Both ends of a gantry's upper beam are sawn aluminium profile with open slots and sharp edges, at hand height. Please design a cover for them.

The profile is 40 mm wide and 20 mm high, with outer corners of 1.5 mm radius. Its upper face also carries two ridges, 1.5 mm high and just under 1 mm wide, which run right to the sawn ends, 6.5 mm either side of the middle. Measured from the middle of its lower edge, two M5 threads, 16 mm deep, lie at ±10 mm across and 10 mm up. The cover carries no load beyond its own screws and an occasional knock, and should not stand out past the profile's left and right sides. It is used in a dry room and is in plain view. 800 a year.

With no load to carry, a flat piece of sheet is enough. I use 1.5 mm 5052-H32, laser cut, tumbled to take off the burr and black anodised, since it is seen and touched.

It is 38.5 × 20 mm. On the 40 mm width that leaves 0.75 mm free at each side, so the cover stays inside the profile's flanks even when the screws sit to one side of their holes. The corners repeat the profile's 1.5 mm radius.

The cover alone doesn't guard every sharp edge: it leaves the outer 0.75 mm of the profile bare at each side, and the ends of the two ridges, which stand 1.5 mm above it. Nor can it be as wide as the profile, since with 0.25 mm of play round its screws it could then stand out past one side. So I ask the profile's designer to have the outer edges of both sawn ends broken by 0.3 mm, all the way round and over the ridges.

Two 5.5 mm holes, 20 mm apart, match the threads already in the profile. Low button heads suit a sheet too thin to sink a screw in.

The model, in FreeCAD:

```python
"""Beam cap."""

import FreeCAD as App
import Part
from FreeCAD import Vector

CLEARANCE = {3: 3.4, 4: 4.5, 5: 5.5}
PROFILE_H = 20
PROFILE_R = 1.5
SLOT_X = 10
PORTS = [(side * SLOT_X, PROFILE_H / 2) for side in (-1, 1)]
CAP_W, CAP_T = 38.5, 1.5

cap = Part.makeBox(CAP_W, PROFILE_H, CAP_T, Vector(-CAP_W / 2, 0, 0))
corners = [
    e for e in cap.Edges
    if abs(e.Vertexes[0].Z - e.Vertexes[-1].Z) > CAP_T / 2
]
cap = cap.makeFillet(PROFILE_R, corners)

for x, y in PORTS:
    cap = cap.cut(Part.makeCylinder(CLEARANCE[5] / 2, CAP_T + 2, Vector(x, y, -1)))

result = cap
Part.show(result)
```
